Under the orbiting table of an incubator, a tray has to keep a 1.5-litre spill off the drive and electrics and lead it to a drain pipe of 10 mm outside diameter, 192 mm behind the orbit's centre. From that centre and the bench, it rests on steel sills 102 mm high with M3 threads 210 mm to each side, 148 mm ahead and 142 mm behind, whose screws have nylon sealing washers; four welded 44 mm collars stand on a 137 mm square; the drive below rises to 89 mm as far as 123 mm behind. The hood's seals, 8 mm wide, lie on its edge with their inner faces 166 mm ahead and 221 mm to each side, and stand 5.5 mm high when squeezed; a welded upstand continues them, 222.5 mm out to 260 mm behind, then 143 mm out to 315.5 mm behind; the chamber reaches 80 °C and is wiped with detergent and 70% ethanol; 1,500 a year.

Every seam could leak, so the basin itself is pressed from one 1.5 mm sheet. 5052-H32 forms and welds well. The tray is trimmed and pierced after the stroke, and powder-coated once the other pieces are welded on.

The drive leaves little depth, so the basin is wide and shallow. Its 340 × 366 mm floor lies on average 6.5 mm below the rim and holds 0.8 litres. The seals' 5.5 mm adds about 442 × 426 × 5.5 = 1.0 litre, so 1.5 litres stay in.

The floor falls 1° to the rear, into a sump 3 mm deep round the drain. Banks rise only 1 in 3 and creases have a 10 mm radius, which lets the sheet form in one stroke without tearing.

A flat edge of 4.5 to 5 mm outside the upstand gives room for its weld. The screw holes are 4 mm for M3: over 420 mm, 60 K lengthens the tray by 0.6 mm, and they allow 1 mm. A full spill stands about 3 mm over these holes, so the screws' nylon washers must seal them.

CAD program (build123d, mm):

```python
"""Spill tray. The origin lies on the bench, 283 mm ahead of the orbit's centre; y points to the rear. Its rim runs under the seals, the liners, the wall and the duct. Upstand and collars stand higher than the seals, so what it can't hold runs off outside."""

from functools import cache
from math import atan2, cos, degrees, radians, sin
from build123d import *

UP = (0, 0, 1)
RIGHT = (1, 0, 0)
HANDS = (-1, 1)
ON, UNDER = (Align.CENTER, Align.CENTER, Align.MIN), (Align.CENTER, Align.CENTER, Align.MAX)
SHEET = 1.5
SILL = 102
SEAL_FRONT = 109
RIM = SILL + SHEET  # the tray's rim, on which the seals stand
WALL_Y = 536
WALL_BACK = WALL_Y + SHEET
DUCT_HALF = 135
DUCT_DEEP = 55
TRAY_HALF, TRAY_FRONT, TRAY_HOLE = 227, SEAL_FRONT, 4
UPSTAND_Y = WALL_BACK + 5.5
WELD_LAND = 5
TONGUE_X, TONGUE_Y = DUCT_HALF + 8, WALL_BACK + DUCT_DEEP + 6  # the tray reaches under the duct
TRAY_REAR = TONGUE_Y + WELD_LAND
TUB_FLOOR, TUB_Y, TUB_Z, TUB_FALL, TUB_RUN = (340, 366), 324, 95.5, 1, 3  # its banks rise 1 in TUB_RUN
COLLAR = 44
SUMP = 30
SUMP_DEEP = 3
DRAIN_Y = 475
PIPE = 10
WELD_GAP = 0.2
TABLE_Y = 283
POSTS = 137
THROW = 10


def at(point, way=UP, x=None):
    """A place whose z axis points along way."""
    return Plane(point, x_dir=x, z_dir=way).location


def square_of(centre, wide, deep):
    return [(centre[0] + i * wide / 2, centre[1] + j * deep / 2) for i in HANDS for j in HANDS]


def both(half):
    """A symmetric outline from its right half."""
    return [*half, *((-x, y) for x, y in reversed(half))]


TUB = Plane((0, TUB_Y, TUB_Z), RIGHT, (0, sin(radians(TUB_FALL)), cos(radians(TUB_FALL))))
DRAIN = TUB.location * Pos(0, DRAIN_Y - TUB_Y, SHEET - SUMP_DEEP)
TABLE_POSTS, COLLARS = (square_of((x, TABLE_Y), POSTS, POSTS) for x in (THROW, 0))
TRAY_SCREWS = [at((s * 210, y, RIM)) for s in HANDS for y in (135, 425)]


def holes(places, d, depth=12, sink=None, point=False):
    """Holes from each place inward, countersunk if sink is given."""
    with BuildPart(mode=Mode.PRIVATE) as drill:
        Cylinder(d / 2, depth, align=UNDER)
        if sink:
            Cone(0, sink / 2, sink / 2, align=UNDER)
        if point:
            with Locations((0, 0, -depth)):
                Cone(0, d / 2, 0.3 * d, align=UNDER)
    add([place * drill.part for place in places], mode=Mode.SUBTRACT)


@cache
def tray_form():
    """What lies under the tray: a tub that falls toward a sump."""
    high, bank = 12, 12 * TUB_RUN
    with BuildPart() as form:
        with Locations((0, (TRAY_FRONT + TRAY_REAR) / 2, SILL)):
            Box(2 * TRAY_HALF + 80, TRAY_REAR - TRAY_FRONT + 80, 40, align=UNDER)
        with BuildSketch(TUB.offset(high).rotated((180, 0, 0))):
            RectangleRounded(TUB_FLOOR[0] + 2 * bank, TUB_FLOOR[1] + 2 * bank, 20 + bank)
        extrude(amount=high, taper=degrees(atan2(bank, high)), mode=Mode.SUBTRACT)
        with Locations(DRAIN * Pos(0, 0, -SHEET)):
            Cone(SUMP / 2, SUMP / 2 + 4 * TUB_RUN, 4, align=ON, mode=Mode.SUBTRACT)
        fillet(form.edges().filter_by(lambda e: abs(e.center().X) < TRAY_HALF and TRAY_FRONT < e.center().Y < TRAY_REAR and abs((e % 0).Z) < 0.1), 10)
    return form.part


step, tongue = UPSTAND_Y + WELD_LAND, TONGUE_X + WELD_LAND
with BuildPart() as tray:
    add(Pos(0, 0, SHEET) * tray_form())
    add(tray_form(), mode=Mode.SUBTRACT)
    with BuildSketch() as outline:
        Polygon(*both([(TRAY_HALF, TRAY_FRONT), (TRAY_HALF, step), (tongue, step), (tongue, TRAY_REAR)]), align=None)
        fillet(outline.vertices(), 3)
    extrude(amount=2 * SILL, mode=Mode.INTERSECT)
    holes([at((*p, RIM)) for p in COLLARS], COLLAR + WELD_GAP)
    holes(TRAY_SCREWS, TRAY_HOLE)  # with room to grow when it is hot
    holes([DRAIN * Pos(0, 0, 1)], PIPE + WELD_GAP)

result = tray.part
```
